We need a liner for the two 7075-T6 aluminium ears that carry a prosthetic knee's axis. A cap with a 20.97 mm boss slides into each ear and holds the axle; it's taken out whenever the battery is changed, so the bare ear would wear.

Measured from the knee's middle plane, the ear runs from 26.5 to 31 mm. The cap's flange lands at 31 mm. The bearing's side face is at 26 mm; its inner ring stands still and is 23.8 mm outside, while its outer ring, from 24.2 mm, turns. The ear's outside radius is 18 mm, and there it must keep at least 6 mm of metal. Its front is cut flat 15.5 mm from the axis, where even a bare 21 mm bore would leave only 5 mm; the ear is 2.6 mm thick at that edge. We'll bore it to suit your outside diameter.

Each ear takes 1.8 kN at every step, and 2.5 kN when the leg is loaded sideways too. Sweat gets in. 300 a year.

The liner takes wear from a cap that slides in and out, so it is 42CrMo4, turned from bar and nickel plated against sweat.

The bore is 21 mm after plating, a close slide on the cap's boss. It is turned larger by twice the nickel's thickness, because 0.02 mm of nickel takes 0.04 mm off the bore and the slide has only 0.03 mm. The outside is 23.2 mm, so the wall is 1.1 mm. With 0.1 mm added for adhesive, the ear is bored to 23.3 mm and keeps 18 - 11.65 = 6.35 mm of metal round its outside. At the flat in front it keeps 15.5 - 11.65 = 3.85 mm. Half of 2,500 N on 3.85 x 2.6 mm, taking the ear at its thinnest, is 125 MPa, a quarter of the 500 MPa at which 7075-T6 yields.

It runs from 26.05 to 31 mm, flush with the ear outside and 0.45 mm proud of it inside. The proud end faces only the bearing's still inner ring, with 0.05 mm of play, so it keeps that ring in place and never touches the turning one.

The load spreads over 21 x 4.95 mm: 2,500 / 104 = 24 MPa. A plain ring needs no flange, because adhesive holds it and the cap covers its end.

The model, in build123d:

```python
"""Ear bush."""

import math
from collections import namedtuple
from build123d import *

Arc = namedtuple("Arc", "a b radius")
Z = Vector(0, 0, 1)


def sin(angle):
    return math.sin(math.radians(angle))


def tan(angle):
    return math.tan(math.radians(angle))


def box_corners(a0, b0, a1, b1, radius=0):
    return [(a0, b0, radius), (a1, b0, radius), (a1, b1, radius), (a0, b1, radius)]


RUN = 0.05  # play between the bush's end and the bearing's inner ring
SEAL_LEAD = 20  # degrees, the slope of a lead-in hole; this bush has none
HEAD_HALF = 26
CAP_SEAT = 31
EAR_BORE = 21
EAR_BUSH_D = 23.2
EAR_BUSH = box_corners(EAR_BORE / 2, HEAD_HALF + RUN, EAR_BUSH_D / 2, CAP_SEAT)


def segments(points):
    """An outline as pieces (start, end, middle), where middle is None on a straight one."""
    flat, ends = [Vector(p[0], p[1]) for p in points], []
    for k, (point, here) in enumerate(zip(points, flat)):
        before, after = flat[k - 1] - here, flat[(k + 1) % len(flat)] - here
        if isinstance(point, Arc):
            rise = abs(point.radius) - math.sqrt(max(point.radius**2 - before.length**2 / 4, 0))
            ends.append((here, here + before / 2 + Z.cross(before).normalized() * math.copysign(rise, point.radius)))
        elif len(point) > 2 and point[2]:
            u, v = before.normalized(), after.normalized()
            half = math.degrees(math.acos(u.dot(v))) / 2
            ends += [(here + u * point[2] / tan(half), None),
                     (here + v * point[2] / tan(half), here + (u + v).normalized() * point[2] * (1 / sin(half) - 1))]
        else:
            ends.append((here, None))
    return [(ends[k - 1][0], end, middle) for k, (end, middle) in enumerate(ends) if (end - ends[k - 1][0]).length > 1e-6]


def outline(points, plane=Plane.XY):
    return plane * Face(Wire([Edge.make_three_point_arc(a, m, b) if m is not None else Edge.make_line(a, b) for a, b, m in segments(points)]))


def drill(holes):
    """Cuts holes in the open part. A blind thread has its core hole 1.5 pitches deeper, a blind reamed hole its pilot."""
    cutters = []
    for h in holes:
        mouth = Plane(Vector(h.at), z_dir=h.along)
        if h.kind == "sink":
            cutters.append(Solid.make_cone(h.d / 2, 0, h.depth, mouth))
            continue
        if h.kind == "lead":
            cutters.append(Solid.make_cone(h.d / 2 + h.depth * tan(SEAL_LEAD), h.d / 2, h.depth, mouth))
            continue
        cutters.append(Solid.make_cylinder(h.d / 2, h.depth, mouth))
        if h.kind == "tap" and not h.through:
            cutters.append(Solid.make_cylinder((h.d - h.pitch) / 2, h.depth + 1.5 * h.pitch, mouth))
        if h.kind == "ream" and not h.through:
            cutters.append(Solid.make_cylinder(h.d / 2 - 0.1, h.depth + 0.5, mouth))
    for cutter in cutters:
        add(cutter, mode=Mode.SUBTRACT)


points = EAR_BUSH
holes = ()

with BuildPart() as piece:
    revolve(outline(points, Plane.XZ), Axis.Z)
    drill(holes)

result = piece.part
```
